A servo's second reduction, 28 to 8, has to turn around a fixed post 4.5 mm in diameter that stands where the wheel's middle would be. Taking the post's top as zero height, the driving steel pinion (8 teeth, module 0.3, 20 degrees, shift +0.6) lies 5.4 mm from the axis with teeth from -2.3 to -1.3, above another wheel that ends at -2.3; the wheel must grip an output pinion of 8 teeth, module 0.3, 25 degrees and shift +0.45, turned down to 2.6 mm between +0.1 and +1.5. A further gear passes over at +1.75, its 3.78 mm pinion standing 5.4 mm away from -1.1 upwards; the torque is about 0.065 N m at stall, in grease, and 3,000 wheels are used a year.

The teeth must sit beside the post and the grip above it, so the wheel becomes a hat: a toothed rim low down, and a crown over the post.

The rim is 0.7 mm thick, with 28 teeth shifted -0.6 to keep the 5.4 mm centres. The hollow is 5.2 mm wide and 2.25 mm deep, which clears the post by 0.35 mm round it and 0.2 mm above. The crown is 6 mm outside. Its 0.4 mm wall sees only about 3 MPa of shear, and it passes the neighbouring pinion with 0.5 mm to spare.

The crown's top is 1.3 mm thick, which gives the press fit its length. Its hole is broached to the turned-down teeth of the output pinion.

Small steel teeth at this load need hard flanks, so it is 16MnCr5, case-hardened. Rim and hollow are turned from the front and the crown behind the rim with the parting blade; then the hole is broached and the teeth are hobbed on it.

CAD program (CadQuery, mm):

```python
"""Hat wheel, crown up; z = 0 is the rim's lower face, 2.05 mm below the post's top."""

import cadquery as cq
from math import acos, cos, hypot, pi, radians, sin, sqrt, tan

EDGE = 0.1  # edge break
MODULE = 0.3
PINION_BACKLASH, WHEEL_BACKLASH = 0.006, 0.024  # taken off the thickness of each tooth


class Gear:
    def __init__(self, teeth, shift, addendum=1, pressure_angle=20, backlash=PINION_BACKLASH):
        self.teeth = teeth
        self.shift = shift
        self.addendum = addendum
        self.pressure_angle = pressure_angle
        self.backlash = backlash


HAT_WHEEL = Gear(28, -0.6, 1.05, backlash=WHEEL_BACKLASH)
CROWN_PINION = Gear(8, 0.45, 0.85, 25)


def tip_d(gear):
    return MODULE * (gear.teeth + 2 * gear.addendum + 2 * gear.shift)


def root_d(gear):
    return MODULE * (gear.teeth - 2.5 + 2 * gear.shift)


SECOND_STUB_D = 2.6
STUB_GRIP = 0.01
ROOT_FILLET = 0.12
HAT_FACE = 0.7
HAT_H = 3.55
HAT_D = 6
HAT_BORE = 5.2
HAT_DEPTH = 2.25


def polar(r, angle):
    return (r * cos(angle), r * sin(angle))


def half_tooth(gear, r):
    """Half the angle that an involute tooth spans at radius r."""
    pressure, pitch_r = radians(gear.pressure_angle), MODULE * gear.teeth / 2
    roll = acos(min(1, base_r(gear) / r))
    thickness = MODULE * (pi / 2 + 2 * gear.shift * tan(pressure)) - gear.backlash
    return thickness / (2 * pitch_r) + tan(pressure) - pressure - tan(roll) + roll


def base_r(gear):
    return MODULE * gear.teeth / 2 * cos(radians(gear.pressure_angle))


def flank_foot(gear):
    """The radius at which the round root ends and the involute begins."""
    return max(base_r(gear), root_d(gear) / 2 + ROOT_FILLET)


def teeth_outline(gear):
    """All teeth of a spur gear, the first on +x; each flank is two arcs through five points of its involute."""
    tip, step, base = tip_d(gear) / 2, 2 * pi / gear.teeth, base_r(gear)
    first, last = (sqrt(r * r - base * base) for r in (flank_foot(gear), tip))
    radii = [hypot(base, first + (last - first) * share) for share in (0, 0.3, 0.55, 0.8, 1)]
    flanks = [[[polar(r, k * step + side * half_tooth(gear, r)) for r in radii] for side in (-1, 1)] for k in range(gear.teeth)]
    outline = cq.Workplane("XY").moveTo(*flanks[0][0][0])
    for k, (left, right) in enumerate(flanks):
        outline = (
            outline.threePointArc(left[1], left[2])
            .threePointArc(left[3], left[4])
            .threePointArc(polar(tip, k * step), right[4])
            .threePointArc(right[3], right[2])
            .threePointArc(right[1], right[0])
            .threePointArc(polar(root_d(gear) / 2, (k + 0.5) * step), flanks[(k + 1) % gear.teeth][0][0])
        )
    return outline.close()


def serration(pinion, stub_d):
    """Corners of the broached hole for a pinion's stub teeth: tight on their turned tips, line to line on their flanks, clear of their round roots."""
    root, tip, step = flank_foot(pinion), (stub_d - STUB_GRIP) / 2, 2 * pi / pinion.teeth
    flank = (root, (root + tip) / 2)
    tooth = [*[(r, -1) for r in flank], *[(tip, side) for side in (-1, -0.5, 0, 0.5, 1)], *[(r, 1) for r in reversed(flank)]]
    return [polar(r, k * step + side * half_tooth(pinion, r)) for k in range(pinion.teeth) for r, side in tooth]


wheel = (
    teeth_outline(HAT_WHEEL)
    .extrude(HAT_FACE)
    .union(cq.Workplane("XY").circle(HAT_D / 2).extrude(HAT_H))
    .faces(">Z")
    .edges()
    .chamfer(2 * EDGE)
    .cut(cq.Workplane("XY").circle(HAT_BORE / 2).extrude(HAT_DEPTH))
    .cut(cq.Workplane("XY").polyline(serration(CROWN_PINION, SECOND_STUB_D)).close().extrude(HAT_H))
)

result = wheel
```
